- Job: closes the top of a small rover's body over battery and motor drivers, against falling dust.
- Datum: centre of the body; x along it, y across.
- Below: an open tub, 294 wide between its walls. Its flanges run outward to y ±189 and have M5 threads at x 0 and ±222, y ±167.
- Above: two rails, 20 wide and 470 long, centred on y ±167. Screws through the rails pull them down on to those threads. The rails carry a loaded deck of about 230 N.
- Tips of six more M5 screws stand 1 mm out of the rails' undersides at x −100, 50 and 205, y ±167.
- Sides: plastic skirts lie on the flanges from y ±178.3 outward. End mouldings butt at x ±235.
- A cable bundle passes at x 0, y −122, in a grommet for a 20 mm hole and 1.5 mm sheet.
- Number: 2 a year.

The cover only has to keep dust out. The deck's load passes straight through it, from rail to flange, as compression, and nothing loads the 294 mm span between the walls. A flat sheet is enough, so I cut it by laser from aluminium 5052-H32 and powder coat it.

The grommet fixes the thickness at 1.5 mm. That also leaves room for the six screw tips, which stand 1 mm into the sheet and stop short of the flange.

The blank is 470 × 356 mm. At y ±178 it stays 0.3 mm clear of each skirt and still lies under the whole width of the rails, which end at y ±177. Twelve 5.5 mm holes serve both sets of M5 screws: six clamp the cover, and six clear the tips. It needs no fixings of its own. One 20 mm hole takes the grommet.

CAD program (CadQuery, mm):

```python
"""Body cover."""

import cadquery as cq

CLEAR = {2.5: 2.9, 3: 3.4, 4: 4.5, 5: 5.5, 6: 6.6, 8: 9}  # clearance holes
TUB_X = 235
HOOD_T = 1.5
COVER_Y = 178
RAIL_Y = 167
RAIL_SCREW_X = (-222, 0, 222)
FEED = (0, -122)
DECK_SCREW_X = (-100, 50, 205)
SIDES = (-1, 1)


def panel(x0, x1, y0, y1, thickness, corner=2):
    """A flat plate that lies on z = 0."""
    return (
        cq.Workplane("XY")
        .center((x0 + x1) / 2, (y0 + y1) / 2)
        .rect(x1 - x0, y1 - y0)
        .extrude(thickness)
        .edges("|Z")
        .fillet(corner)
    )


RAIL_SCREWS = [(x, side * RAIL_Y) for side in SIDES for x in RAIL_SCREW_X]
DECK_SCREWS = [(x, side * RAIL_Y) for side in SIDES for x in DECK_SCREW_X]
GROMMET_HOLE = 20

cover = (
    panel(-TUB_X, TUB_X, -COVER_Y, COVER_Y, HOOD_T)
    .copyWorkplane(cq.Workplane("XY", origin=(0, 0, HOOD_T)))
    .pushPoints(RAIL_SCREWS + DECK_SCREWS)
    .hole(CLEAR[5])
    .copyWorkplane(cq.Workplane("XY", origin=(0, 0, HOOD_T)))
    .pushPoints([FEED])
    .hole(GROMMET_HOLE)
)

result = cover
```
